- Covers a service hatch in the top of a robot's connector box, and carries the encoder battery and its board so that both come out together.
- Datum: hatch centre. Hatch 50 × 154; M4 threads at (±25, ±84); NBR rubber gasket, 8 mm wide and 1 mm thick, 0.8 mm when squeezed.
- The box top is 200 wide with bent edges, and the robot's base stands 39 mm from the hatch centre on one long side.
- Battery box: 36 × 56 × 18, on two ears with M3 holes 66 apart, 76 long overall.
- Board: 44 × 60, four M3 holes on 36 × 52, on 10 mm spacers.
- Splashes from above, IP54. No load beyond these parts, under 0.2 kg.
- Needed: 300 a year.

Battery and board must both pass the hatch, so I set them end to end, centred 36 mm either side of the middle. The battery's ears then end 3 mm inside one end of the hatch, the board clears its long sides by 3 mm, and 4 mm is left between the two.

The lid is a flat plate of 2.28 mm DC01, 70 × 184 mm with 6 mm corners. It overlaps the hatch by 10 mm along the sides and 15 mm at the ends, which gives the gasket its seat and the screws their place outside the opening. It stays 4 mm clear of the base.

All fourteen holes are plain and laser-cut: four of 4.5 mm at the lid's corners, four of 3.4 mm along its long sides, and six of 3.4 mm for battery and spacers. With the corner screws alone, the long sides would have no screw for 168 mm, and the lid would not seal there: to squeeze both sides of the gasket by 0.2 mm takes at least 11 N per mm of length (0.7 MPa on 2 × 8 mm), and several times that where friction keeps so thin a strip from spreading, but 0.3 N/mm already bows the lid by that much. So four more screws at (±30, ±28) shorten that span to 56 mm. They are M3 because their nuts sit 5 mm from the hatch's edge, and an M4 self-clinching nut wants about 7 mm. I ask the box's designer for four M3 self-clinching nuts there in the box top, and the gasket's designer for four 3.4 mm holes to match. That is not enough with solid rubber, which at four times 11 N/mm still bows the lid about 0.2 mm between screws 56 mm apart. So I also ask for the gasket in soft closed-cell NBR sponge of the same size: it takes under 0.1 MPa, or 1.6 N/mm, and the lid then bows less than 0.01 mm. Sponge does not stop the screws, so the lid's eight are tightened only until the gasket is down to 0.8 mm. The seal there is still the point to test. The six holes for battery and spacers open into the box inside the gasket, which cannot seal them, and the nuts of the lid's eight screws are open to the box too. So all fourteen screws are fitted with silicone sealant under the heads, which also helps to keep the lid's eight from working loose. Those eight get fresh sealant each time the lid has been off. The lid is powder coated.

The part in build123d (millimetres):

```python
"""Battery lid."""

import math
from collections import namedtuple
from build123d import *

WAYS = {"+X": (1, 0, 0), "-X": (-1, 0, 0), "+Y": (0, 1, 0), "-Y": (0, -1, 0), "+Z": (0, 0, 1), "-Z": (0, 0, -1)}
PITCH = {3: 0.5, 4: 0.7, 5: 0.8, 6: 1, 8: 1.25, 10: 1.5, 12: 1.75}
CLEAR = {3: 3.4, 4: 4.5, 5: 5.5, 6: 6.6, 8: 9, 10: 11, 12: 13.5}
CUT = Mode.SUBTRACT
Holes = namedtuple("Holes", "places d depth kind pitch", defaults=("drill", None))


def face(way, at=(0, 0, 0)):
    """The place at a point whose z points that way."""
    return Plane(at, x_dir=(0, 1, 0) if "X" in way else (1, 0, 0), z_dir=WAYS[way]).location


def spots_on(place, points):
    return [place * Pos(*p) for p in points]


def grid(w, h, centre=(0, 0)):
    return [(centre[0] + i * w / 2, centre[1] + j * h / 2) for i, j in ((-1, -1), (1, -1), (1, 1), (-1, 1))]


def tapped(places, size, depth, through=False, pitch=None):
    return Holes(places, size, depth, "tap through" if through else "tap", pitch or PITCH[size])


def passing(threads, grip, piece=Pos()):
    """Clearance holes for these threads, in the piece at that place which the screws clamp."""
    return Holes([piece.inverse() * p * Pos(0, 0, grip) for p in threads.places], CLEAR[threads.d], grip)


SHEET = 2.28
GASKET = 0.8
BASE_PAD_X = -184
BOX_TOP = 127
LID_L, LID_W = 70, 184
LID, LID_SCREWS = Pos(BASE_PAD_X - LID_L / 2 - 4, 0, BOX_TOP + GASKET), grid(50, 168)
LID_THREADS = tapped(spots_on(LID * Pos(0, 0, -GASKET), LID_SCREWS), 4, SHEET, True)
LID_SIDE_THREADS = tapped(spots_on(LID * Pos(0, 0, -GASKET), grid(60, 56)), 3, SHEET, True)  # hold the long sides down on the gasket
BOARD_HOLES = grid(36, 52)
SPACER_H = 10
BOARD = face("-Z", (0, 36, -SPACER_H))  # under the lid
BATTERY = face("-Z", (0, -36, 0))
BATTERY_EARS = [(0, -33), (0, 33)]


def outline(corners, inset=0):
    """A face through corners (x, y, radius), with its edge moved in by inset."""
    points = [Vector(c[0], c[1]) for c in corners]
    hand = math.copysign(1, sum(a.cross(b).Z for a, b in zip(points, points[1:] + points[:1])))
    bends = []
    for k, corner in enumerate(corners):
        come, go = (points[k] - points[k - 1]).normalized(), (points[(k + 1) % len(points)] - points[k]).normalized()
        turn = math.atan2(come.cross(go).Z, come.dot(go))
        inward = Vector(-(come + go).Y, (come + go).X).normalized() * hand
        convex = math.copysign(1, turn * hand)
        tip = points[k] + inward * (inset / math.cos(turn / 2))
        r = max(corner[2] - inset * convex, 1) if len(corner) > 2 and corner[2] else 0
        run = r * abs(math.tan(turn / 2))
        bends.append((tip - come * run, tip + inward * (convex * r * (1 / math.cos(turn / 2) - 1)), tip + go * run))
    edges = []
    for bend, following in zip(bends, bends[1:] + bends[:1]):
        if (bend[2] - bend[0]).length > 1e-4:
            edges.append(Edge.make_three_point_arc(*bend))
        if (following[0] - bend[2]).length > 1e-4:
            edges.append(Edge.make_line(bend[2], following[0]))
    shape = Face(Wire(edges))
    return shape if shape.normal_at().Z > 0 else -shape


def cut_holes(*patterns):
    tools = []
    for holes in patterns:
        profile = [(0, 0), (holes.d, 0), (holes.d, -holes.depth), (0, -holes.depth)]
        if holes.kind == "tap":  # the tap drill goes two pitches further, and leaves its point
            core, end = holes.d - holes.pitch, holes.depth + 2 * holes.pitch
        elif holes.kind == "ream blind":
            core, end = holes.d - 0.2, holes.depth + 2.5
        if holes.kind in ("tap", "ream blind"):
            profile[3:] = [(core, -holes.depth), (core, -end), (0, -end - 0.18 * core)]
        tool = Solid.revolve(Plane.XZ.location * outline([(d / 2, z) for d, z in profile]), 360, Axis.Z)
        tools += [place * tool for place in holes.places]
    add(tools, mode=CUT)


def behind(place, depth):
    """The place on the other side of a wall, looking the other way."""
    return place * Pos(0, 0, -depth) * Rot(180, 0, 0)


BATTERY_HOLES = Holes(spots_on(behind(BATTERY, SHEET), BATTERY_EARS), CLEAR[3], SHEET)
SPACER_HOLES = Holes(spots_on(behind(BOARD, SPACER_H + SHEET), BOARD_HOLES), CLEAR[3], SHEET)
# Every screw in these holes takes silicone sealant under its head
LID_HOLES = [passing(LID_THREADS, SHEET + GASKET, LID), passing(LID_SIDE_THREADS, SHEET + GASKET, LID), BATTERY_HOLES, SPACER_HOLES]

with BuildPart() as lid:
    with BuildSketch():
        RectangleRounded(LID_L, LID_W, 6)
    extrude(amount=SHEET)
    cut_holes(*LID_HOLES)

result = lid.part
```
